A therapy glove needs small guides on the hand. Two on the palm lead the tendons that close the fingers, and two on the back hold the ends of the elastic cords that open them. One design should serve all four places; that makes forty a year.

The tendon is a 1.2 mm cord, normally pulling 15 N and at most 21. It must slide freely, though the index finger's comes from the heel of the hand about 30° aslant to the guide's bore. The elastic is 2 mm thick and ends in a knot behind its guide, which takes its whole pull along the hand. Both cords run with their middle 2.4 mm above the cloth. The guide is fixed to stretch fabric 1.5 mm thick, without anything hard on the skin side. It should take up little length along the hand, as the glove has to flex there. Expect sweat, and edges that brush against objects.

The guide is sewn on, since thread leaves nothing hard inside the glove. It is a small bridge, printed in PA12 powder, which makes the closed eye and the stitch holes in one go.

The bore is 2.4 mm, 0.4 mm wider than the elastic, the thicker of the two cords. Its middle is 2.4 mm above the cloth, so 1.2 mm of nylon lies under the cord and the same beside it. The hump's top is rounded across the hand. With square end faces it would still catch on what brushes along the hand, so their edges above the foot have a radius of 0.5 mm. The bore's mouths have the same, since the index finger's tendon bends over one of them at up to 21 N, and a sharp edge would fray it in time. At the mouths 0.7 mm of nylon is left under the cord, and beside it 1.2 - 2 × 0.5 = 0.2 mm of flat between the two radii.

The foot is 15 mm across the hand but only 4.5 along it, and 1.4 thick, so the glove can flex on either side. Its two 1.2 mm stitch holes stand 11 mm apart, one on each side of the eye, and share the cord's side pull. On the back they also hold the elastic's pull along the hand. It acts 2.4 mm above the cloth, and the foot reaches only 2.25 mm ahead of the holes, so it lifts at the thread with 2.4 / 2.25 = 1.07 times the elastic's pull, shared by the two holes.

The part in FreeCAD (millimetres):

```python
"""Palm guide. A sewn-on bridge; its bore runs along y."""

import FreeCAD as App
import Part
from FreeCAD import Vector

GUIDE_L, GUIDE_W, GUIDE_T, GUIDE_EYE, GUIDE_BORE, STITCH_D = 15, 4.5, 1.4, 2.4, 2.4, 1.2
GUIDE_EDGE = 0.5  # radius round the hump's end faces and in the bore's mouths
TOL = 1e-4

hump = Part.makeBox(2 * GUIDE_EYE, GUIDE_W, 2 * GUIDE_EYE, Vector(-GUIDE_EYE, -GUIDE_W / 2, 0))
shoulders = [
    e for e in hump.Edges
    if e.CenterOfMass.z > 2 * GUIDE_EYE - TOL and abs(e.CenterOfMass.x) > GUIDE_EYE - TOL
]
hump = hump.makeFillet(GUIDE_EYE - 0.2, shoulders)
rims = [e for e in hump.Edges if abs(e.CenterOfMass.y) > GUIDE_W / 2 - TOL and e.CenterOfMass.z > 1]
hump = hump.makeFillet(GUIDE_EDGE, rims)  # so that it doesn't catch

base = Part.makeBox(GUIDE_L, GUIDE_W, GUIDE_T, Vector(-GUIDE_L / 2, -GUIDE_W / 2, 0))
base = base.makeFillet(2, [e for e in base.Edges if abs(e.CenterOfMass.z - GUIDE_T / 2) < TOL])
for x in (-(GUIDE_L - 4) / 2, (GUIDE_L - 4) / 2):
    base = base.cut(Part.makeCylinder(STITCH_D / 2, GUIDE_T + 2, Vector(x, 0, -1)))

guide = hump.fuse(base).removeSplitter()
bore = Part.makeCylinder(GUIDE_BORE / 2, GUIDE_W + 2, Vector(0, -GUIDE_W / 2 - 1, GUIDE_EYE), Vector(0, 1, 0))
guide = guide.cut(bore).removeSplitter()
mouths = [
    e for e in guide.Edges
    if isinstance(e.Curve, Part.Circle)
    and abs(e.Curve.Radius - GUIDE_BORE / 2) < TOL
    and abs(abs(e.CenterOfMass.y) - GUIDE_W / 2) < TOL
]
guide = guide.makeFillet(GUIDE_EDGE, mouths)  # the tendon bends over these

result = guide
Part.show(result)
```
